This part is the floor, back and ceiling of an incubator chamber at up to 80 °C, and must keep 3 litres of spilled culture inside; welded side sheets close it 260.5 mm either side of centre. With x from the centre, y from the cabinet's rear and z from the ground, the chamber runs from z 275 to 905 and from y 40 to a frame at y 620, with screws at x ±150, z 263 and 917 under a 22 mm gasket; round (0, 362) stands a welded 282 mm well, in which three 65 mm sleeves pass the floor on a 90 mm radius, one rearward. The back takes M4 fixings at (x, z) ±173, 400 and 860; ±135, 470; −34 and −6, 560; −110 and −90, 326; 230, 395 and 878; an M5 earth stud at −100, 385; and 22 mm grommets at −212, 809 and −60, 400.

Spills and ethanol call for bare stainless, and a liquid-tight floor for few seams. One strip of 1 mm 304 is therefore laser-cut and folded into threshold, floor, back and ceiling, which leaves seams only where the side sheets and the well join.

At the front the floor slopes up to a threshold 15 mm high. The sump holds 521 × 560 × 15 mm less the well's 0.9 litres: 3.4 litres. The slope lets a cloth wipe the liquid out.

The strip ends in two upright flanges against the frame. They widen to 568 mm, so that they back the gasket right into its corners, and have 4.5 mm holes for the screws, which the gasket then covers.

The sleeves get 76 mm holes, 5 mm clear all round, to be closed by separate seals. In the back, twelve 5.4 mm holes take hardened M4 clinch nuts, since 1 mm sheet is too thin to tap.

CAD program (OpenSCAD, mm):

```openscad
// Liner. Threshold, floor, back and ceiling in one strip.

$fn = 96;

// Turns that lay the z axis along a way
UP = [0, 0, 0];
FRONT = [-90, 0, 0];
SIDES = [-1, 1];
DEPTH = 620;
STAINLESS = 1;
M4_CLINCH_HOLE = 5.4;
IN_HALF = 260.5;
FLOOR = 275;
CEILING = 905;
BACK = 40;
MID = (FLOOR + CEILING) / 2;
THRESHOLD = 15;  // the floor is a sump for 3.4 litres
THRESHOLD_W = 14;
SEAL_HALF = 284;
SEAL_HIGH = 338;
GASKET_W = 22;
SEAL_Y = DEPTH + STAINLESS;
SEAL_X = SEAL_HALF - GASKET_W / 2;
SEAL_Z = SEAL_HIGH - GASKET_W / 2;
LINER_SCREWS = [for (p = [[SEAL_X, 180], [150, SEAL_Z]], s = SIDES, u = SIDES) [s * p[0], SEAL_Y, MID + u * p[1]]];
BAFFLE_HALF = 162;
BAFFLE_SCREWS = [for (s = SIDES, z = [400, 860]) [s * (BAFFLE_HALF + 11), BACK + STAINLESS, z]];
FAN_Z = 809;
HEATER = [0, BACK, 470];
CUT_OUT = [-20, BACK, 560];
PROBE = [-100, BACK, 326];
WALL_PITCH = [[HEATER, 270], [CUT_OUT, 28], [PROBE, 20]];
LAMP_X = 208;
LAMP_CLIPS = [395, 878];
WALL_SCREWS = concat(
    [for (w = WALL_PITCH, s = SIDES) w[0] + [s * w[1] / 2, 0, 0]],
    [for (z = LAMP_CLIPS) [LAMP_X + 22, BACK, z]]
);
GROMMETS = [[-212, BACK, FAN_Z], [-60, BACK, 400]];
GROMMET_HOLE = 22;
DRIVE_Y = 362;
CRANK_R = 90;
CRANKS = [for (a = [0, 120, 240]) [CRANK_R * sin(a), -CRANK_R * cos(a), 0]];  // the sleeves' centres, from the well's; the first is rearward
SLEEVE_HOLE = 76;
LINER_EARTH = [-100, BACK - STAINLESS, 385];

// A box between two values on each axis.
module block(x, y, z) {
    translate([x[0], y[0], z[0]])
        cube([x[1] - x[0], y[1] - y[0], z[1] - z[0]]);
}

// Holes that reach to both sides of their points.
module holes(d, points, way = UP, reach = 12) {
    for (p = points)
        translate(p) rotate(way) cylinder(d = d, h = 2 * reach, center = true);
}

function heading(a, b) = atan2(b[1] - a[1], b[0] - a[0]);
function left(angle) = [-sin(angle), cos(angle)];

// The arc round corner b, moved by d to the left of the path.
function bend(a, b, c, r, d) =
    let (
        start = heading(a, b),
        turn = (heading(b, c) - start + 540) % 360 - 180,
        s = sign(turn),
        centre = b - r * tan(abs(turn) / 2) * [cos(start), sin(start)] + s * r * left(start),
        steps = ceil($fn * abs(turn) / 360)
    )
    [for (i = [0 : steps]) centre - s * (r - s * d) * left(start + turn * i / steps)];

// The path with rounded corners, moved by d to its left.
function beside(points, r, d) =
    let (n = len(points) - 1)
    concat(
        [points[0] + d * left(heading(points[0], points[1]))],
        [for (i = [1 : n - 1]) each bend(points[i - 1], points[i], points[i + 1], r, d)],
        [points[n] + d * left(heading(points[n - 1], points[n]))]
    );

// The section of a bent sheet whose middle runs through the points. The inside radius is t.
module bent(points, t) {
    r = t + t / 2;
    right_side = beside(points, r, -t / 2);
    left_side = beside(points, r, t / 2);
    polygon(concat(right_side, [for (i = [len(left_side) - 1 : -1 : 0]) left_side[i]]));
}

e = STAINLESS / 2;
crest = SEAL_Y - THRESHOLD_W;

difference() {
    union() {
        rotate([90, 0, 90])
            linear_extrude(2 * IN_HALF, center = true)
                bent([
                    [DEPTH + e, MID - SEAL_HIGH],
                    [DEPTH + e, FLOOR + THRESHOLD - e],
                    [crest, FLOOR + THRESHOLD - e],
                    [crest - THRESHOLD, FLOOR - e],
                    [BACK - e, FLOOR - e],
                    [BACK - e, CEILING + e],
                    [DEPTH + e, CEILING + e],
                    [DEPTH + e, MID + SEAL_HIGH]
                ], STAINLESS);
        for (z = [[MID - SEAL_HIGH, FLOOR - 2], [CEILING + 2, MID + SEAL_HIGH]])
            block([-SEAL_HALF, SEAL_HALF], [DEPTH, SEAL_Y], z);
    }
    holes(4.5, LINER_SCREWS, FRONT);
    holes(M4_CLINCH_HOLE, concat(BAFFLE_SCREWS, WALL_SCREWS), FRONT);
    holes(GROMMET_HOLE, GROMMETS, FRONT);
    holes(5, [LINER_EARTH], FRONT);
    translate([0, DRIVE_Y, FLOOR]) holes(SLEEVE_HOLE, CRANKS);
}
```
